A 90 kg steel-cased battery has to be pulled sideways out of a truck by hand, without a hoist. We need the two strips it runs on, 400 a year in all.

Each strip lies on a painted 10 mm steel floor between two walls 804 mm apart; take the middle between them as zero. The battery's foot plate is flat underneath and reaches ±362 mm. It bears on the strips over a width of up to 45 mm each. Two M10 bolts per strip, at ±345 mm, hold the battery down and pass through the strip into the floor. The doorway leaves 10 mm of height between the floor and the battery's underside. Nothing may stand up into the battery's path. The place is dry, and the battery comes out a few times in the truck's life.

Steel on a painted floor would scrape and stick, so the strip is acetal, which slides dry. The battery's weight is no issue: 883 N on two strips 40 mm wide and 724 mm long is about 0.015 MPa. Its M10 bolts press far harder. At a full 50 N m each pulls with about 25 kN, which the battery's 6 mm foot plate spreads over a ring 28 mm across: nearly 50 MPa, under which acetal creeps and the bolt goes slack. So they are tightened to 10 N m only, which gives 5 kN and about 10 MPa, and are held by medium-strength threadlocker.

It is cut from 6 mm sheet, inside the 10 mm allowed. At 796 mm long it leaves 4 mm at each wall. The corners are rounded at 6 mm.

Two 12 mm holes at ±345 let the battery's M10 bolts through. With the battery out, those bolts hold nothing, so the strip has its own three countersunk M5 screws at -380, 0 and 380. The countersinks are 12 mm across and 3.25 mm deep, which sinks the heads below the sliding face and leaves 2.75 mm of acetal under them. The outer screws lie beyond the battery's foot plate. Three round screw holes would leave the strip no room to grow: acetal lengthens by about 0.1 mm per metre and kelvin more than the steel floor, which is 0.8 mm from the middle screw to each outer one for 20 K, and with the battery out the strip would arch up by some 8 mm into its path. So the two outer holes and their countersinks are slots, 2 mm longer along the strip, which gives 1 mm each way. Their screws are only lightly tightened and held by threadlocker, so that none works its way up into the battery's path. The M10 holes move with the strip, by 0.7 mm for 20 K. At 11 mm they would leave only 0.5 mm around the bolts, so they are 12 mm, which leaves 1 mm. Holes and countersinks are drilled in a jig after cutting, and the slots are milled.

CAD program (CadQuery, mm):

```python
"""Battery slide."""

import cadquery as cq


def grid(xs, ys):
    return [(x, y) for x in xs for y in ys]


HALF = 410
SHELL_T = 8
INNER_HALF = HALF - SHELL_T
SLIDE_W = 40
SLIDE_T = 6
SLIDE_BOLT_YS = (-345, 345)
SLIDE_SCREW_YS = (-380, 0, 380)
SLIDE_BOLT_HOLE = 12  # it moves 0.7 with the strip for 20 K
SLOT_PLAY = 2  # the strip grows 0.8 each way for 20 K
CLEAR = {3: 3.4, 4: 4.5, 5: 5.5, 6: 6.6, 8: 9, 10: 11, 12: 13.5, 16: 17.5}
COUNTERSINK = 12


def make_battery_slide():
    """The middle screw fixes it; the outer ones sit in countersunk slots, along which it grows."""
    slots = grid((0,), SLIDE_SCREW_YS[::2])
    part = (
        cq.Workplane("XY")
        .box(SLIDE_W, 2 * INNER_HALF - 8, SLIDE_T, centered=(True, True, False))
        .edges("|Z")
        .fillet(6)
        .faces(">Z")
        .workplane()
        .pushPoints(grid((0,), SLIDE_BOLT_YS))
        .hole(SLIDE_BOLT_HOLE)
        .pushPoints(slots)
        .slot2D(CLEAR[5] + SLOT_PLAY, CLEAR[5], 90)
        .cutThruAll()
        .pushPoints(grid((0,), SLIDE_SCREW_YS[1:2]))
        .cskHole(CLEAR[5], COUNTERSINK, 90)
    )
    depth = (COUNTERSINK - CLEAR[5]) / 2
    for x, y in slots:
        countersink = (
            cq.Workplane("XY", origin=(x, y, SLIDE_T - depth))
            .slot2D(CLEAR[5] + SLOT_PLAY, CLEAR[5], 90)
            .workplane(offset=depth)
            .slot2D(COUNTERSINK + SLOT_PLAY, COUNTERSINK, 90)
            .loft()
        )
        part = part.cut(countersink)
    return part


result = make_battery_slide()
```
